- Closes a mower's wheel gearbox, carries its outer bearings and holds the grease. 2,000 a year.
- Datum: the gasket face, with the axle at (0, 0) and z outward.
- Axle: bearing 40 × 12 from z 22.5; shaft seal 35 × 7 ending at z 42.5.
- Layshaft at (27.8, 43.1): bearing 22 × 7 from z 22.5.
- Gears inside: 89 mm across on the axle up to z 20.5; 65 mm on the layshaft up to z 7.5, with an 18.5 mm pinion beyond it up to z 21.5; a small pinion at (0, 66) up to z 8.
- M8 bolts at (±73, 18) and (±48, −42); M5 screws at (39, 90.4), (−17.2, 108.7), (−45, 56.4) and (0, −60); 4 mm dowels at (±57, −19).
- Bearing loads: 3.2 kN at the axle, 1.2 kN at the layshaft.
- Beyond z 22.5 it sits inside a 148 mm wheel rim.
- Mud and rain.

Three joined rooms, ten bosses and two bearing housings in one shell call for a casting, and 2,000 a year suits a die. I use A380 with 2 degrees of draft.

The shell follows the two large gears with 1.5 to 2 mm of air. Its wall is 3 mm round the large gear and 4.5 mm at the gasket, where it needs sealing width. Four ribs brace the axle's bearing housing, and each boss is tied to the wall by a flange and a rib.

Gear centres can't be left to the casting. The gasket face, both bearing seats, the seal's seat and the dowel holes are therefore machined in one set-up. The axle's bearing seat is 39.98 mm, so that ring is tight. The layshaft's is 22.01 mm, so that ring slides in. The dowel holes are 4.03 mm, which lets the cover come off its pins.

The model, in CadQuery:

```python
"""Gear cover. The axle is the z axis, outward is up, and the gasket face lies at z 16.5: add 16.5 to the brief's heights."""

from math import acos, asin, atan2, cos, hypot, pi, radians, sin, tan
import cadquery as cq

M5 = 5.5
M8 = 9
MOTOR_RISE = 66
MOTOR_PCD = 92
MOTOR_SCREW_ANGLES = (32, 112, 192)
MOTOR_TEETH = 10
PINION_TEETH = 12
FIRST_MODULE = 0.8
FIRST_TEETH = 80
FINAL_MODULE = 1.25
FINAL_TEETH = 70
BIG_BEARING, SMALL_BEARING, SEAL = (17, 40, 12), (8, 22, 7), (25, 35, 7)  # 6203, 608, DIN 3760: bore, outside, width
OUTER_SEAT_Z = 39
SEAT_FIT = 0.02
SLIP_FIT = 0.01
OUTER_SEAT = BIG_BEARING[1] - SEAT_FIT
SMALL_SEAT = SMALL_BEARING[1] + SLIP_FIT
JOINT_Z, GASKET_T, FIRST_TOP_Z, FINAL_TOP_Z, NOSE_Z, LUG_TOP_Z = 16, 0.5, 28, 41.5, 59, 24.5
CASE_WALL, CASE_RIM, CASE_DRAFT, LUG_D, BOSS_D, CASE_FILLET = 3, 4.5, 2, 17, 12, 1.5
UPPER_LUGS, LOWER_LUGS = [(-73, 18), (73, 18)], [(-48, -42), (48, -42)]
CASE_SCREW, DOWELS, DOWEL_D = (0, -60), [(-57, -19), (57, -19)], 4
FIRST_CENTRES = FIRST_MODULE * (MOTOR_TEETH + FIRST_TEETH) / 2
FINAL_CENTRES = FINAL_MODULE * (PINION_TEETH + FINAL_TEETH) / 2
LAY_ANGLE = asin((FINAL_CENTRES**2 + MOTOR_RISE**2 - FIRST_CENTRES**2) / (2 * FINAL_CENTRES * MOTOR_RISE))
LAY, MOTOR = (FINAL_CENTRES * cos(LAY_ANGLE), FINAL_CENTRES * sin(LAY_ANGLE)), (0, MOTOR_RISE)
BAYS = [(0, 0, 47), (*LAY, 34.5), (*MOTOR, 28)]  # room round the final gear, the first gear and the motor's pinion
FINAL_BAYS = [(0, 0, 46.7), (*LAY, 16)]
ORIGIN = [(0, 0)]


def circle_of(count, pcd, start=0, centre=(0, 0)):
    angles = [radians(start + 360 * k / count) for k in range(count)]
    return [(centre[0] + pcd / 2 * cos(a), centre[1] + pcd / 2 * sin(a)) for a in angles]


MOTOR_SCREWS = [circle_of(1, MOTOR_PCD, angle)[0] for angle in MOTOR_SCREW_ANGLES]
MOTOR_BOSSES = [(MOTOR[0] + x, MOTOR[1] + y) for x, y in MOTOR_SCREWS]
CASE_SCREWS = [*MOTOR_BOSSES, CASE_SCREW]


def rod(d, z0, z1, places=ORIGIN):
    return cq.Workplane("XY", origin=(0, 0, z0)).pushPoints(places).circle(d / 2).extrude(z1 - z0)


def band(circles, grow=0, z=0):
    """The outline of a band laid round circles (x, y, r), which are listed anticlockwise."""
    pairs = list(zip(circles, circles[1:] + circles[:1]))
    normals = [atan2(b[1] - a[1], b[0] - a[0]) - acos((a[2] - b[2]) / hypot(b[0] - a[0], b[1] - a[1])) for a, b in pairs]
    at = lambda c, angle: (c[0] + (c[2] + grow) * cos(angle), c[1] + (c[2] + grow) * sin(angle))
    outline = cq.Workplane("XY", origin=(0, 0, z)).moveTo(*at(circles[0], normals[-1]))
    for (a, b), arrive, leave in zip(pairs, normals[-1:] + normals, normals):
        middle = arrive + (leave - arrive) % (2 * pi) / 2
        outline = outline.threePointArc(at(a, middle), at(a, leave)).lineTo(*at(b, leave))
    return outline.close()


def drafted(d, z0, z1, places=ORIGIN, draft=CASE_DRAFT):
    """A boss or cored hole that is d across at z0 and narrows toward z1."""
    height = abs(z1 - z0)
    narrow = d / 2 - height * tan(radians(draft))
    cone = cq.Solid.makeCone(d / 2, narrow, height, cq.Vector(0, 0, 0), cq.Vector(0, 0, z1 - z0))
    return cq.Workplane("XY", origin=(0, 0, z0)).pushPoints(places).eachpoint(lambda loc: cone.moved(loc))


def tapered(circles, grow, z0, z1, r=0):
    """A drafted wall or room round circles, widest at z0, with its top edge rounded by r."""
    wall = band(circles, grow, z0).extrude(z1 - z0, taper=CASE_DRAFT)
    return wall.edges(">Z").fillet(r) if r else wall


def ears():
    """Each boss of the gearbox as a circle (x, y, r), and a point in the wall that carries it."""
    for d, places in ((LUG_D, UPPER_LUGS + LOWER_LUGS), (BOSS_D, CASE_SCREWS + DOWELS)):
        for x, y in places:
            cx, cy, r = min(BAYS, key=lambda bay: hypot(x - bay[0], y - bay[1]) - bay[2])
            reach = (r - 2) / hypot(x - cx, y - cy)
            yield (x, y, d / 2), (cx + (x - cx) * reach, cy + (y - cy) * reach)


def case_lugs(body, joint, flange, rib, top):
    """Adds the bosses to body, from the joint face to top, each tied to the wall by a flange and a rib."""
    for (x, y, r), root in ears():
        body = (
            body.union(drafted(2 * r, joint, top, [(x, y)]))
            .union(tapered([(x, y, r - 1.5), (*root, r + 2)], 0, joint, flange))
            .union(tapered([(x, y, 2.2), (*root, 2.2)], 0, joint, rib))
        )
    return body


def seat(d, mouth, floor, place, lead=0.5):
    """The cutter for a bored seat with a lead-in at its mouth."""
    lead_end = mouth + (lead if floor > mouth else -lead)
    return rod(d, mouth, floor, [place]).union(drafted(d + 2 * lead, mouth, lead_end, [place], 45))


COVER_Z = JOINT_Z + GASKET_T
COVER_ROOF_Z = FINAL_TOP_Z - CASE_WALL
BIG_FLOOR_Z, SMALL_FLOOR_Z = OUTER_SEAT_Z + BIG_BEARING[2], OUTER_SEAT_Z + SMALL_BEARING[2]


def cover_skin():
    skin = tapered(BAYS, CASE_RIM, COVER_Z, FIRST_TOP_Z, r=CASE_FILLET)
    skin = case_lugs(skin, COVER_Z, COVER_Z + 4, LUG_TOP_Z - 1, LUG_TOP_Z)
    skin = (
        skin.union(tapered(FINAL_BAYS, CASE_WALL, COVER_Z, FINAL_TOP_Z, r=2 * CASE_FILLET))
        .union(drafted(BIG_BEARING[1] + 8, FINAL_TOP_Z, BIG_FLOOR_Z + 3))
        .union(drafted(SEAL[1] + 8, BIG_FLOOR_Z + 3, NOSE_Z))
        .union(drafted(SMALL_BEARING[1] + 7, FINAL_TOP_Z, SMALL_FLOOR_Z + 4, [LAY]))
    )
    for inner, outer in zip(circle_of(6, BIG_BEARING[1] + 4, 150)[:4], circle_of(6, 2 * FINAL_BAYS[0][2] - 6, 150)):
        skin = skin.union(tapered([(*inner, 1.5), (*outer, 1.5)], 0, FINAL_TOP_Z, FINAL_TOP_Z + 6))  # ribs
    return skin


def cover_casting():
    """The gear cover before boring: its drafted seats are 1 to 2 mm under size."""
    room = (
        tapered(BAYS, 0, COVER_Z, FIRST_TOP_Z - 2.5, r=CASE_FILLET)
        .union(tapered(FINAL_BAYS, 0, COVER_Z, COVER_ROOF_Z, r=CASE_FILLET))
        .union(drafted(BIG_BEARING[1] - 1, COVER_ROOF_Z, BIG_FLOOR_Z))
        .union(drafted(SEAL[1] - 1, BIG_FLOOR_Z, NOSE_Z))
        .union(drafted(SMALL_BEARING[1] - 1, COVER_ROOF_Z, SMALL_FLOOR_Z, [LAY]))
        .union(drafted(0.75 * SMALL_BEARING[1], SMALL_FLOOR_Z, SMALL_FLOOR_Z + 1, [LAY], 5))
        .union(drafted(M8 - 1, COVER_Z, LUG_TOP_Z, UPPER_LUGS + LOWER_LUGS))
        .union(drafted(3.6, COVER_Z, LUG_TOP_Z, CASE_SCREWS + DOWELS, 3))
    )
    return cover_skin().cut(room)


cover = (
    cover_casting()
    .cut(seat(OUTER_SEAT, COVER_ROOF_Z, BIG_FLOOR_Z, (0, 0)))
    .cut(seat(SMALL_SEAT, COVER_ROOF_Z, SMALL_FLOOR_Z, LAY))
    .cut(seat(SEAL[1], NOSE_Z, BIG_FLOOR_Z, (0, 0)))
    .cut(rod(M8, COVER_Z, LUG_TOP_Z, UPPER_LUGS + LOWER_LUGS))
    .cut(rod(M5, COVER_Z, LUG_TOP_Z, CASE_SCREWS))
    .cut(rod(DOWEL_D + 0.03, COVER_Z, LUG_TOP_Z, DOWELS))
)

result = cover
```
